- Opens and shuts the air vent at the top of a water pump, by spanner, and lets the air and first water out through a small hose.
- Sits in a hexagon plug. From the plug's outer face (datum): M8 thread 17 mm deep, then a plain 6.75 mm bore, then the sharp edge of a 4 mm hole at 21.6 mm. Shut, the screw must seal on that edge.
- Hose: 6 mm bore, pushed on by hand.
- Pressure behind the 4 mm hole: 25 bar. Clean, partly chlorinated water to 80 °C.
- It must pass air before it is fully unscrewed.
- 1,500 a year.

The screw has to close a 4 mm hole against 25 bar, which is only 2.5 × 12.6 = 31 N. A 45° cone on the tip does this, metal on metal, with no washer to lose. It is turned from 316 bar, which stands the chlorinated water.

The cone must touch before the head does. The hexagon therefore starts 24 mm from the tip, which leaves it about 1.6 mm clear of the plug when shut.

Behind the cone the nose is 6 mm thick, so air can pass round it in the 6.75 mm bore. A 2 mm cross hole takes the air into a 3.5 mm bore up the middle. This opens as soon as the cone lifts, with most of the 13 mm of thread still engaged.

The outer end is a 7 mm nipple, 8 mm long, which stretches the 6 mm hose; its chamfered end starts the hose. The hexagon is 10 mm across flats and 6 mm high.

The model, in CadQuery:

```python
"""Vent screw. z = 0 is the cone's tip, and z points outward; when shut, the plug's outer face lies at z = 22.4."""

import math
import cadquery as cq

VENT_NOSE = (1.2, 3, 8)
VENT_RELIEF = (21, 24)
VENT_RELIEF_D = 6.2
VENT_BORE = (3.5, 34)
VENT_CROSS = (2, 5)
VENT_FLATS, VENT_HEAD, VENT_NIPPLE_D, VENT_H = 10, 6, 7, 38

(tip, nose, start), (end, head), corner, nipple = VENT_NOSE, VENT_RELIEF, VENT_FLATS / 2 + 0.6, VENT_NIPPLE_D / 2
bore_d, bore_depth = VENT_BORE
cross_d, cross_z = VENT_CROSS

screw = (
    cq.Workplane("XZ")
    .polyline([
        (0, 0), (tip, 0), (nose, nose - tip), (nose, start - 1), (4, start), (4, end),
        (VENT_RELIEF_D / 2, end), (VENT_RELIEF_D / 2, head),
        (corner, head), (corner, head + VENT_HEAD), (nipple, head + VENT_HEAD),
        (nipple, VENT_H - 1), (nipple - 0.6, VENT_H), (0, VENT_H),
    ])
    .close()
    .revolve(360, (0, 0, 0), (0, 1, 0))
)
hexagon = cq.Workplane("XY").polygon(6, VENT_FLATS / math.cos(math.pi / 6)).extrude(VENT_H)

bore = (
    cq.Workplane("XZ", origin=(0, 0, VENT_H))
    .polyline([(0, 1), (bore_d / 2, 1), (bore_d / 2, -bore_depth), (0, -bore_depth - 0.3 * bore_d)])
    .close()
    .revolve(360, (0, 0, 0), (0, 1, 0))
)
cross = cq.Workplane("XZ", origin=(0, 0, cross_z)).circle(cross_d / 2).extrude(nose + 1, both=True)

result = screw.intersect(hexagon).cut(bore).cut(cross)
```
